Each driven wheel of a delivery robot turns about a fixed axle with its motor inside the hub; two per robot make 3,000 a year. Distances run outward from the outer face of the 5 mm steel carrier that holds the axle. The carrier has a slot 10.3 wide, open downward, whose closed end lies 6 above the axis. Two 6003 bearings (17 bore) sit at 20 to 30 and 61 to 71, and a spacer of 17 bore fills the first 20. The motor's stator, with a bore of 20, is pressed on at 40 to 57. A 6 mm cable must come from behind the carrier; it parts inside the axle, and its three phase leads and the encoder's lead, each under 2 mm thick, emerge between 31 and 40. The tyre presses with up to 350 N at 46, skids sideways with 140 N, 70 below the axis, and the motor's torque peaks at 9 N m. There is 40 free behind the carrier, and nothing may pass 75. Indoor use.

The cable decides the shape: it has to pass through the clamped end, so that end is hollow. A 7 mm bore runs in from the inner end and opens into a slot from 31 to 46. The slot's last 6 lie under the stator, and the leads come out through the 9 before it.

The stub has an M12 x 1.25 thread for a nut, which clamps carrier, spacer and inner bearing against the shoulder at 30. Two flats, 10 across, sit in the slot and take the torque.

The weakest section is the 10.4 relief at the carrier's face. There 350 x 46 + 140 x 70 = 26 N m on a ring of 10.4 by 7 (88 mm3) gives 294 MPa, and the nut's preload comes on top. That calls for heat-treated 42CrMo4.

The axle is turned, then flats and slot are milled. Bearing seats of 17.01 and a stator seat of 20.04 are ground, because their grip depends on hundredths. Blackening adds almost nothing to those sizes.

The model, in FreeCAD:

```python
"""Axle."""

import FreeCAD as App
import Part
from FreeCAD import Vector

BEARING = (17, 35, 10)  # 6003, with the clearance C3 of motor bearings
HUB_ROOM = (30, 61)
AXLE_THREAD, AXLE_FLATS, AXLE_STUB, AXLE_MIDDLE, AXLE_BORE, AXLE_PORT = 12, 10, 21, 20, 7, (31, 46)
AXLE_BORE_DEPTH, AXLE_RELIEF = 59, (10.4, -2.5, 0.5)  # the nut clamps the carrier through a spacer and the bearing's inner ring


def stepped(*steps, edge=0.5):
    """The corners of a turned outline from (diameter, from z, to z) steps, with a chamfer at both ends and on every edge that stands out by more than twice the chamfer."""
    points = []
    for k, (d, z0, z1) in enumerate(steps):
        r = d / 2
        free = [not 0 <= n < len(steps) or d - steps[n][0] > 4 * edge for n in (k - 1, k + 1)]
        points += [(r - edge, z0), (r, z0 + edge)] if free[0] else [(r, z0)]
        points += [(r, z1 - edge), (r - edge, z1)] if free[1] else [(r, z1)]
    return points


AXLE_SEATS = ((BEARING[0] + 0.01, AXLE_RELIEF[2], HUB_ROOM[0]), (AXLE_MIDDLE + 0.04, *HUB_ROOM), (BEARING[0] + 0.01, HUB_ROOM[1], HUB_ROOM[1] + BEARING[2]))
AXLE_OUTLINE = stepped((AXLE_THREAD, -AXLE_STUB, AXLE_RELIEF[1]), AXLE_RELIEF, *AXLE_SEATS)

corners = [(0, -AXLE_STUB), *AXLE_OUTLINE, (0, AXLE_OUTLINE[-1][1]), (0, -AXLE_STUB)]
profile = Part.Face(Part.makePolygon([Vector(x, 0, z) for x, z in corners]))
axle = profile.revolve(Vector(0, 0, 0), Vector(0, 0, 1), 360)
for y in (-10, AXLE_FLATS / 2):
    axle = axle.cut(Part.makeBox(20, 10 - AXLE_FLATS / 2, AXLE_STUB, Vector(-10, y, -AXLE_STUB)))

# The leads come in through the bore and leave by a port beside the stator.
r = AXLE_BORE / 2
bore = Part.makeCylinder(r, AXLE_BORE_DEPTH, Vector(0, 0, -AXLE_STUB))
tip = Part.makeCone(r, 0, 0.3 * AXLE_BORE, Vector(0, 0, AXLE_BORE_DEPTH - AXLE_STUB))
axle = axle.cut(bore.fuse(tip))

low, high = AXLE_PORT[0] + r, AXLE_PORT[1] - r
slot = Part.Wire([
    Part.LineSegment(Vector(r, 0, low), Vector(r, 0, high)).toShape(),
    Part.Arc(Vector(r, 0, high), Vector(0, 0, AXLE_PORT[1]), Vector(-r, 0, high)).toShape(),
    Part.LineSegment(Vector(-r, 0, high), Vector(-r, 0, low)).toShape(),
    Part.Arc(Vector(-r, 0, low), Vector(0, 0, AXLE_PORT[0]), Vector(r, 0, low)).toShape(),
])
axle = axle.cut(Part.Face(slot).extrude(Vector(0, AXLE_MIDDLE, 0)))

result = axle.removeSplitter()
Part.show(result)
```
